A roller deck is lowered on to a lift frame and must find its place by itself, then be screwed fast. Four end plates on the frame do this; please design one.

Datum: the middle of the frame channel's underside, at its end. The channel is 150 mm wide with a 5 mm floor, and its flanges are 22 mm high there. The plate is welded across this end. The deck brings a 14 mm pin, its axis 22 mm up, which overlaps the plate by 7 mm, the last 0.8 mm of it chamfered. M8 × 12 screws come through 4 mm of deck and shim, 45 mm to each side and 15 mm up.

One pin presses down with up to 3.3 kN. When the load stands at the far end, the deck lifts here with 0.4 kN. A pallet at its stop adds 0.9 kN lengthwise. 240 a year.

The pin drops into an open notch, so the deck is carried before any screw is in. The notch is 15 mm wide, 0.5 mm more than the pin on each side, and flares to 23 mm at its mouth to catch a deck that comes down a little off. Its floor holds the pin's axis at 22 mm.

An open notch can't hold the deck down. The two M8 screws do that, and their clamping takes the lengthwise push. The plate is 8 mm thick, just what an M8 × 12 has left after 4 mm of deck and shim. The pin bears on the notch's flat floor along a line 6.2 mm long, so under full load it beds into the S235 slightly.

At 158 × 38 mm the plate stands 4 mm past the channel on each side and 10 mm below it, which gives the weld a ledge. It is laser-cut, and tapped once welded.

The part in CadQuery (millimetres):

```python
"""Lift cheek, drawn flat: x runs across the channel, y up, and z = 0 is the face against the channel's end.

The origin is the plate's middle, 9 above the brief's datum. CHEEK_Z and DECK_PIN_Z are heights in the vehicle, where that datum lies at 640.
"""

import cadquery as cq

CHEEK, CHEEK_T, CHEEK_Z, CHEEK_HOLES = (158, 38), 8, 649, [(-45, 6), (45, 6)]  # ends of the lift frame
DECK_PIN = (14, 8)
DECK_PIN_Z = 662

t = CHEEK_T
corner = 4
hole = 8

x, floor, top = DECK_PIN[0] / 2 + 0.5, DECK_PIN_Z - DECK_PIN[0] / 2 - CHEEK_Z, CHEEK[1] / 2

slot = (
    cq.Workplane("XY")
    .polyline([(x, floor), (x, top - 5), (x + 4, top), (-x - 4, top), (-x, top - 5), (-x, floor)])
    .close()
    .extrude(t)
    .edges("|Z")
    .edges("<Y")
    .fillet(2)
)

cheek = (
    cq.Workplane("XY")
    .rect(*CHEEK)
    .extrude(t)
    .edges("|Z")
    .fillet(corner)
    .faces(">Z")
    .workplane(origin=(0, 0, 0))
    .pushPoints(CHEEK_HOLES)
    .hole(hole)
    .cut(slot)
)

result = cheek
```
